A tension spring balances a saw's motor. It is hooked on slack and then drawn to length by a long M10 screw from below. Your part joins the two: it lies across the spring's lower hook, and the screw pulls it down.

The hook is bent from 6.5 mm wire and is 47 mm wide inside. Take its wire's middle plane as datum. The screw runs parallel to the spring, 10 mm to one side of that plane. Seen along the spring, the part must stay inside the coils' 47 mm bore.

The pull reaches 800 N and varies with every stroke. The hook must not slip off sideways, even when slack, and the screw must be adjustable for years in a wet place. 1,000 a year.

It is a short round bar with a groove for the hook and a tapped cross hole beside it. Free-cutting steel 11SMnPb30 suits the turning and tapping, and zinc plating the wet place.

The bar is 20 mm in diameter, which gives the M10 thread 20 mm of engagement. The groove is 7.5 mm wide for the 6.5 mm wire and 3 mm deep, so the hook is held on both sides.

From the datum the bar reaches 6.5 mm one way and 19 mm the other, past the screw. Its far corners lie 21.5 mm from the spring's axis, inside the bore's 23.5 mm.

Hook and screw pull 10 mm apart, so 800 N bends the bar with 8 N m. At the cross hole, its weakest section, that is about 35 MPa. The screw takes this moment too, which is the price of putting it beside the hook.

The part in FreeCAD (millimetres):

```python
"""Spring spool. The tension screw's nut. Origin: in the groove for the spring's lower hook."""

import FreeCAD as App
import Part
from FreeCAD import Vector

EDGE = 0.5  # chamfer on turned pieces
SPRING_WIRE = 6.5
HOOK_SEAT = SPRING_WIRE + 1
SPOOL_D = 20
SPOOL_GROOVE = 14
SPOOL_ENDS = (-6.5, 19)
TENSION_OFF = 10

R, (near, far) = SPOOL_D / 2, SPOOL_ENDS

profile = Part.makePolygon(
    [
        Vector(0, 0, near),
        Vector(R - EDGE, 0, near),
        Vector(R, 0, near + EDGE),
        Vector(R, 0, -HOOK_SEAT / 2),
        Vector(SPOOL_GROOVE / 2, 0, -HOOK_SEAT / 2),
        Vector(SPOOL_GROOVE / 2, 0, HOOK_SEAT / 2),
        Vector(R, 0, HOOK_SEAT / 2),
        Vector(R, 0, far - EDGE),
        Vector(R - EDGE, 0, far),
        Vector(0, 0, far),
        Vector(0, 0, near),
    ]
)
spool = Part.Face(profile).revolve(Vector(0, 0, 0), Vector(0, 0, 1), 360)

tension_hole = Part.makeCylinder(
    10 / 2,  # M10
    SPOOL_D + 2,
    Vector(-R - 1, 0, TENSION_OFF),
    Vector(1, 0, 0),
)

result = spool.cut(tension_hole)
Part.show(result)
```
